Leaks of water and dilute acid from the feed tubes of a bench evaporator must be caught on the housing floor and led to a waste hose. The same part lies in two places, one in a strip 57 mm wide along the side and one in a strip 50 mm wide and about 480 mm long at the rear, so 200 are needed a year. Measured from the part's centre, an M10 drain fitting with an 18 mm head passes through the floor 200 mm along the strip; tubes cross 13 mm above the floor, and at the side a clip's foot ends 12.5 mm above it to hold the edge down.

Dilute acid rules out bare mild steel, and polypropylene resists it. A shallow open shape in 200 pieces a year suits thermoforming over a simple one-sided tool.

The narrower strip sets the width: 44 mm at the top leaves 6 mm in total for fitting it. The length is 470 mm. At 12 mm high it passes under the tubes and leaves 0.5 mm below the clip's foot. It holds about 180 mL if the drain is slow.

The walls lean 8° so that the part releases from its tool. The corners have a radius of 14 mm in plan and the bottom edge one of 5 mm, which keeps the sheet from thinning there. The wall is 1.7 mm thick. A 10.5 mm hole takes the M10 fitting, and the flat floor around it is wide enough to seat the 18 mm head.

The part in build123d (millimetres):

```python
"""Drip tray."""

import math
from build123d import *

TRAY = (44, 470)
TRAY_H = 12
TRAY_T = 1.7
TRAY_DRAFT = 8
TRAY_R = (14, 5)
DRAIN_AT = (0, 200)
DRAIN_HOLE = 10.5


def circles(*rows):
    """Holes, as rows of a diameter and its centres."""
    with BuildSketch() as holes:
        for d, centres in rows:
            with Locations(*centres):
                Circle(d / 2)
    return holes.sketch


def tray_body(inset):
    """The drip tray as a solid, less a skin of that thickness."""
    lean = math.tan(math.radians(TRAY_DRAFT))
    side = (TRAY_H - inset) * lean + inset * math.hypot(1, lean)
    with BuildPart() as body:
        with BuildSketch(Plane.XY.offset(inset)):
            RectangleRounded(TRAY[0] - 2 * side, TRAY[1] - 2 * side, TRAY_R[0] - side)
        extrude(amount=2 * TRAY_H, taper=-TRAY_DRAFT)
        fillet(body.faces().sort_by(Axis.Z)[0].edges(), TRAY_R[1] - inset)
    return body.part


with BuildPart() as tray:
    add(tray_body(0))
    add(tray_body(TRAY_T), mode=Mode.SUBTRACT)
    split(bisect_by=Plane.XY.offset(TRAY_H), keep=Keep.BOTTOM)
    extrude(circles((DRAIN_HOLE, [DRAIN_AT])), amount=TRAY_T, mode=Mode.SUBTRACT)

result = tray.part
```
